Needed: the piece that shuts in a serving robot's battery from behind. It is the last thing fitted before the rear cover and the first removed after it when the pack is changed. It also carries the rear lamp and the sensor that looks astern.

Datum: the floor midway between the drive wheels, x forward.

- Pack: rear face at x -202, top at z 229, 144 mm wide. Its socket stands out of this face at y -68 to -50, z 198 to 223, and must stay free.
- Seat: the tray's floor, top at z 104, over M5 threads at (-223, ±58).
- Lamp board: two M3 fixings at y ±40.5, z 182, its back at x -224.
- Sensor: two M3 fixings at y ±9.5, z 120, its back at x -234.
- The pack pushes rearward with 110 N in a bump and must not rattle.
- 1,000 a year.

Two screws should free the battery, so everything hangs on one bent strip of 2 mm DC01, zinc-plated. Its foot spreads to y ±66 for the two M5 screws, which also go through the tray's floor.

The upright is 96 mm wide. That is as wide as the lamp's fixings need, and its edge passes the battery socket 2 mm away, so the plug can be pulled first.

The upright's inner face is at x -204, 2 mm behind the pack. A 3 mm foam pad squeezed into that gap takes up tolerance and stops rattle. A 20 mm lip at the top reaches over the pack with 1 mm to spare. In a bump, 110 N at 60 mm above the foot gives 6.6 N m; on Z = 96 × 2² / 6 = 64 mm³ that is about 103 MPa.

Four clinch holes take M3 standoffs, 20 mm long for the lamp and 30 for the sensor, which bring both to their places without more brackets.

The part in OpenSCAD (millimetres):

```openscad
// Battery strap. It shuts the tray, presses the pack home through its pad, and carries the rear lamp and the rear range sensor.

$fn = 96;
eps = 0.01;

SIDES = [1, -1];
CLEAR_5 = 5.5;  // ISO 273 clearance hole
CLINCH_3 = 4.2;  // hole for self-clinching nuts and standoffs
REAR_PORT_Z = 120;
PLATE_Z = 96;
PLATE_T = 6;
PLATE_TOP = PLATE_Z + PLATE_T;
BATTERY = [190, 144, 125];
BATTERY_REAR = -202;
BATTERY_Z = PLATE_TOP + 2;  // the pack slides out rearward, once the rear cover and this strap are off
BATTERY_TOP = BATTERY_Z + BATTERY[2];
TRAY_HALF = 66;
STRAP_SCREW = [-223, 58];
BATTERY_LIP = 20;
SENSOR_PITCH = 19;
LAMP_X = BATTERY_REAR - 2;
LAMP_Z = 182;
BOARD_INSET = 4.5;
LIGHT_BOARD = [90, 18];

t = 2;
x = LAMP_X - 1;
foot = BATTERY_Z + 1;
top = BATTERY_TOP + 2;
width = 96;

function arc(centre, r, from, to, steps = $fn / 4) =
    [for (i = [0:steps])
        let (a = from + (to - from) * i / steps)
        centre + r * [cos(a), sin(a)]];

module oblong(x0, x1, y0, y1, r) {
    translate([x0 + r, y0 + r])
        offset(r = r)
            square([x1 - x0 - 2 * r, y1 - y0 - 2 * r]);
}

// The section of a sheet bent square along its middle line, with an inner radius of one thickness.
module folded() {
    low = [x - 1.5 * t, foot + 1.5 * t];
    high = [x + 1.5 * t, top - 1.5 * t];
    polygon(concat(
        [[STRAP_SCREW[0], foot - t / 2]],
        arc(low, 2 * t, -90, 0),
        arc(high, t, 180, 90),
        [[x + BATTERY_LIP, top - t / 2], [x + BATTERY_LIP, top + t / 2]],
        arc(high, 2 * t, 90, 180),
        arc(low, t, 0, -90),
        [[STRAP_SCREW[0], foot + t / 2]]
    ));
}

// A hole through the upright wall.
module wall_hole(y, z, d) {
    translate([LAMP_X + eps, y, z])
        rotate([0, -90, 0])
            cylinder(d = d, h = t + 2 * eps);
}

module strap() {
    difference() {
        union() {
            rotate([90, 0, 0])
                linear_extrude(width, center = true)
                    folded();
            translate([0, 0, BATTERY_Z])
                linear_extrude(t)
                    oblong(STRAP_SCREW[0] - 8, STRAP_SCREW[0] + 9, -TRAY_HALF, TRAY_HALF, 4);
        }
        for (s = SIDES) {
            translate([STRAP_SCREW[0], s * STRAP_SCREW[1], BATTERY_Z - eps])
                cylinder(d = CLEAR_5, h = t + 2 * eps);
            wall_hole(s * (LIGHT_BOARD[0] / 2 - BOARD_INSET), LAMP_Z, CLINCH_3);
            wall_hole(s * SENSOR_PITCH / 2, REAR_PORT_Z, CLINCH_3);
        }
    }
}

strap();
```
